A ball bearing, 24 mm outside, sits in a motor's front flange and must not move along its axis. Your part holds its outer ring from behind against 70 N of thrust. The ring stands 0.15 mm proud of the flange's end and may be up to 0.12 mm narrow. The flange offers three M2.5 threads on a 30 mm circle, 120° apart. A shaft shoulder of 15 mm turns in the middle, and the bearing's inner ring and seal must stay free inside 20 mm. Round the outside is a 37 mm bore. Behind the bearing there are 4.5 mm to the stator's resin, screw heads of 1.4 mm included. The place is dry and warm. We build 4,000 a year.

A flat disc does this: S235, laser cut, tumbled and zinc plated. There is nothing to form, and 4,000 a year does not call for a stamping die.

The outside is 36.5 mm, which drops into the 37 mm bore with 0.25 mm all round. The bore is 20.5 mm, so the plate bears on the outer ring from there to 24 mm and leaves the inner ring and seal alone. Three 2.9 mm holes give the M2.5 screws room to find their threads.

It is 2.5 mm thick. With the screw heads that makes 3.9 mm, and 0.6 mm remains to the resin. Thrust is only 23 N a screw; the thickness is there for stiffness, since the screws pull 3 mm outside the ring's edge. Because the ring stands proud even when narrow, the plate meets the bearing before the flange and always clamps it.

CAD program (CadQuery, mm):

```python
"""Bearing keeper."""

import math
import cadquery as cq

M25_CLEAR = 2.9
KEEPER_D = 36.5
KEEPER_BORE = 20.5
KEEPER_T = 2.5
KEEPER_CIRCLE = 30
KEEPER_ANGLES = (90, 210, 330)


def polar(radius, angle):
    return radius * math.cos(math.radians(angle)), radius * math.sin(math.radians(angle))


def on_circle(diameter, angles):
    return [polar(diameter / 2, a) for a in angles]


keeper = (
    cq.Workplane("XY")
    .circle(KEEPER_D / 2)
    .circle(KEEPER_BORE / 2)
    .pushPoints(on_circle(KEEPER_CIRCLE, KEEPER_ANGLES))
    .circle(M25_CLEAR / 2)
    .extrude(KEEPER_T)
)

result = keeper
```
